On the side of a robot's wrist, 1.7 m out on the forearm, a reducer needs an outer cover that also clamps it. The reducer's flange is Ø283 and 12 thick, with twelve 11 mm holes on Ø256 and iron threaded M10 behind them. From the flange's outer face a Ø230 register with an O-ring stands out 8 mm, and it has a Ø33 opening in its middle. Grease for the reducer and the gears behind it has to be pumped in through that opening. The clamped joint must hold the reducer's peak of 4.5 kNm by friction, and every kilogram here loads the arm. The place is splashed, IP67. Build rate is 600 robots a year, one cover each.

Weight decides the material. In aluminium the cover weighs 2.3 kg, in steel it would be 7. I turn it to Ø284 x 20 from a sawn 6061-T6 disc, then drill it and paint its outside. The recess, the rim's seat, the floors under the screw heads and the grease thread are masked: the screws stretch only about 0.1 mm, and paint that creeps under them would let the preload go.

A recess of Ø230, 9 deep, fits over the register, whose O-ring seals in it. The 1 mm left at the bottom lets the rim seat on the flange.

Twelve M10 screws go through cover and flange into the iron. Their heads are sunk 10, which leaves 10 mm of metal under them. Aluminium limits the preload: 106 mm² under a head at 260 MPa is 28 kN. The joint then holds 12 x 28 kN x 0.15 x 0.128 m = 6.5 kNm, against 4.5, so the screws must be tightened to that value and not to their own limit.

An M10 grease port sits in the centre, over the opening, in a shallow Ø26 spot face.

CAD program (CadQuery, mm):

```python
"""Round cover."""

import cadquery as cq

BREAK = 1  # on turned edges
CLEAR, SINK, SUNK = 11, 17.5, 10  # M10 screws
THREAD = 10

SWING_RING = 284
SWING_BORE = 230
SWING_CIRCLE = 256
ROUND_THICK = 20

result = (
    cq.Workplane("XY")
    .circle(SWING_RING / 2)
    .extrude(ROUND_THICK)
    .faces("<Z")
    .workplane(origin=(0, 0, 0))
    .hole(SWING_BORE, 9)
    .faces("<Z or >Z")
    .edges()
    .chamfer(BREAK)
    .faces(">Z")
    .workplane(origin=(0, 0, 0))
    .polarArray(SWING_CIRCLE / 2, 15, 360, 12)
    .cboreHole(CLEAR, SINK, SUNK)
    .faces(">Z")
    .workplane(origin=(0, 0, 0))
    .cboreHole(THREAD, 26, 2)
)
```
